This compound gear is the last step before a servo's output wheel and turns on a fixed, hard 2 mm pin. Heights start at the top of the gear below it.

- Driven at 3.5:1 by a 10-tooth pinion, module 0.4, shift +0.4, 9 mm away, teeth from −0.2 to 2.6 mm.
- On the opposite side it drives a 43-tooth wheel, module 0.4, shift −0.6, 11.2 mm away, teeth from 2.7 to 5.8 mm. The ratio is 43:13.
- Pressure angle 20° throughout.
- Below its wheel, the output shaft has a radius of 3.35 mm.
- A fixed bush face lies above at 6 mm.
- 0.5 N m passes through it at stall. Greased.
- 6,000 a year.

Half a newton metre has to get from a 35-tooth wheel to a 13-tooth pinion within 6 mm of height. I make them one piece, so no press joint can slip.

A hob cannot cut the pinion up to the wheel's face, so the gear is metal injection moulded in 42CrMo4, then reamed and hardened. Moulding also lets me draw the roots: 0.24 mm radius on the wheel and 0.14 mm on the pinion. The pinion's tooth force is 0.5 / 0.0026 = 190 N, and I estimate 400 MPa at its root.

The wheel's face is 2.3 mm, which keeps it under the output wheel that overlaps it. At 14.4 mm over the tips it passes the output shaft by 0.65 mm. The pinion takes the other 3.5 mm and covers the output wheel's full face. The bore is 2.03 mm.

CAD program (CadQuery, mm):

```python
"""Third gear."""

import math
import cadquery as cq

STAGES = [(0.3, 9, 51, 0.5), (0.3, 12, 48, 0.4), (0.4, 10, 35, 0.4), (0.4, 13, 43, 0.6)]
PRESSURE_ANGLE, ADDENDUM, BACKLASH = 20, 0.9, 0.025  # short tips keep a land on the pinions; the backlash comes off each tooth
WHEEL_ROOT, PINION_ROOT = 0.24, 0.14  # root radii of the moulded teeth
GEARS = {1: (26.3, 1.2, 5.4), 2: (29.7, 1.8, 4.6), 3: (31.8, 2.3, 5.8)}
PIN_BORE = 2.03


def teeth(module, count, shift, z, radius):
    """Involute teeth, one of them on +x, with that radius in their roots."""
    a, pitch = math.radians(PRESSURE_ANGLE), module * count / 2
    base, tip, root = pitch * math.cos(a), pitch + module * (ADDENDUM + shift), pitch - module * (1.25 - shift)
    involute = lambda t: math.tan(t) - t
    half = lambda r: (math.pi / 2 + 2 * shift * math.tan(a) - BACKLASH / module) / count + involute(a) - involute(math.acos(min(base / r, 1)))
    at = lambda r, t: (r * math.cos(t), r * math.sin(t))
    foot, step = math.sqrt(root * (root + 2 * radius)), 2 * math.pi / count
    middle = (foot + tip) / 2
    heel = half(foot) + math.asin(radius / (root + radius))  # where the root circle begins
    outline = cq.Workplane("XY", origin=(0, 0, z)).moveTo(*at(root, -heel))
    for t in (k * step for k in range(count)):
        outline = (
            outline.radiusArc(at(foot, t - half(foot)), radius)
            .threePointArc(at(middle, t - half(middle)), at(tip, t - half(tip)))
            .threePointArc(at(tip, t), at(tip, t + half(tip)))
            .threePointArc(at(middle, t + half(middle)), at(foot, t + half(foot)))
            .radiusArc(at(root, t + heel), radius)
            .threePointArc(at(root, t + step / 2), at(root, t + step - heel))
        )
    return outline.close()


def pinion_of(stage):
    module, count, _, shift = STAGES[stage]
    return module, count, shift


def wheel_of(stage):
    module, _, count, shift = STAGES[stage]
    return module, count, -shift


bore = PIN_BORE

_, face, length = GEARS[3]
gear = teeth(*wheel_of(2), 0, WHEEL_ROOT).extrude(face)
gear = gear.union(teeth(*pinion_of(3), face, PINION_ROOT).extrude(length - face))
gear = gear.cut(cq.Workplane("XY").circle(bore / 2).extrude(length))

result = gear
```
